In a robot's flipper pivot, a slip clutch pinches a plate between two friction linings. This part passes the spring's force to the outer lining. It must not turn on the shaft when the clutch slips, or it would unscrew the lock nut beyond the spring.

All sizes are about the pivot axis:
- Shaft: M35 x 1.5 thread, passing through.
- Eight cap screw heads on the shaft's flange, 7 mm across, on a 46 mm circle; they end 3 mm above the lining's back.
- Lining: 78 x 58 mm, bonded to this part, with an O-ring of 1.8 mm cord round it.
- Disc spring: 71 mm outside, pressing with its outer edge, 4,590 N.
- Torque from the lining: 55 N m at slip.
- It must slide along the axis as the lining wears.

Eight are needed a year.

The screw heads are already there, so they serve as the drive. Holes of 7.3 mm slide over plain heads with 0.15 mm of play all round. But knurled heads, the usual kind, may measure 7.22 mm under ISO 4762; that leaves 0.04 mm, and the ring can jam on eight of them. So the eight holes are 7.7 mm, which gives 0.24 mm. At slip, each head takes 55 / (8 x 0.023) = 300 N, which is 14 MPa on a 3 mm thick edge.

The ring can be this thin because the spring presses at a radius of 35.5 mm and the lining's middle lies at 34, so the force hardly bends it. At 3 mm it also ends flush with the heads, and the spring rests on a clear face. The outside is 84 mm, which covers the O-ring. The 35.5 mm bore clears the thread and leaves 1.4 mm of metal inside the screw holes.

The blank is laser-cut from 7075 plate. The eight holes are drilled in a jig, since the ring has to slide on them.

The model, in build123d:

```python
"""Pressure ring."""

import math
from build123d import *

Z = Vector(0, 0, 1)
UP, DOWN = (Align.CENTER, Align.CENTER, Align.MIN), (Align.CENTER, Align.CENTER, Align.MAX)


def polar(r, angle):
    return r * math.cos(math.radians(angle)), r * math.sin(math.radians(angle))


def ring(diameter, count, start=0):
    return [polar(diameter / 2, start + k * 360 / count) for k in range(count)]


def level(spots, z):
    return [(x, y, z) for x, y in spots]


PLATE_T = 3
NUT_THREAD = 35
FLANGE_D = 84
RING_HOLE = 7.7  # slides on knurled heads too, which measure up to 7.22
OUTPUT_SCREWS = ring(46, 8, 22.5)


def facing(point, way):
    return Plane(origin=point, z_dir=way).location


def holes(points, way, d, depth):
    """Holes into the face whose outward normal is way."""
    with Locations(*[facing(point, way) for point in points]):
        Cylinder(d / 2, depth, align=DOWN, mode=Mode.SUBTRACT)


with BuildPart() as plate:
    Cylinder(FLANGE_D / 2, PLATE_T, align=UP)
    Hole(NUT_THREAD / 2 + 0.25)
    holes(level(OUTPUT_SCREWS, PLATE_T), Z, RING_HOLE, PLATE_T)

result = plate.part
```
